- Passes torque from a small gearmotor to a ball screw whose axis may be up to 0.3 mm out of line. No thrust may reach the gearhead.
- Sits between two steel hubs, both 7 mm across, with faces 2.9 mm apart.
- Each hub has a tongue across its face, 1.6 mm wide and 1 mm high; the two tongues stand at right angles. A 3 mm bore splits the upper tongue, and a 2.2 mm bore the lower one.
- The 1.5 mm motor shaft stands 1.1 mm proud of the lower hub's face.
- Torque 29 mN m at peak, in both directions; 750 rpm.
- Runs dry, indoors.
- 300 a year.

Two crossed tongues call for a floating disc that slides along one and then the other. Acetal slides on steel without grease. The disc is turned from bar, and one slot is milled in each face.

It is 7 mm across like the hubs, and 2.8 mm thick in a 2.9 mm gap. That leaves 0.05 mm on each side, so no thrust passes. The slots are 1.65 mm wide, a close fit that keeps backlash small, and 1 mm deep, so their floors lie 0.8 mm apart. The bore takes away nearly all of the small square where they cross; under each slot the disc is 1.8 mm thick.

The 2.2 mm bore leaves 0.35 mm round the motor's shaft, just more than the 0.3 mm the disc may shift.

The split upper tongue bears on two faces of about 2 × 1 mm, 2.5 mm from the axis: 29 / (2 × 2.5) = 6 N on each, or 3 MPa. Acetal carries that easily.

CAD program (CadQuery, mm):

```python
"""Coupling disc. Z = 0 is the upper hub's far end, 3.2 mm above the face that the disc meets."""

import cadquery as cq

PLAY = 0.05  # end float on each side of the disc; also how much wider a slot is than its tongue
COUPLING_D = 7
COUPLING_L = 3.2
DOG_W = 1.6
DOG_H = 1
DISC_T = 2.8
DISC_BORE = 2.2
DISC_TOP = -COUPLING_L - PLAY


def make_coupling_disc():
    slot, foot = DOG_W + PLAY, DISC_TOP - DISC_T
    return (
        cq.Workplane("XY", origin=(0, 0, foot))
        .circle(COUPLING_D / 2)
        .circle(DISC_BORE / 2)
        .extrude(DISC_T)
        .faces(">Z")
        .workplane(origin=(0, 0, DISC_TOP))
        .rect(slot, 2 * COUPLING_D)
        .cutBlind(-DOG_H)
        .faces("<Z")
        .workplane(origin=(0, 0, foot))
        .rect(2 * COUPLING_D, slot)
        .cutBlind(-DOG_H)
    )


result = make_coupling_disc()
```
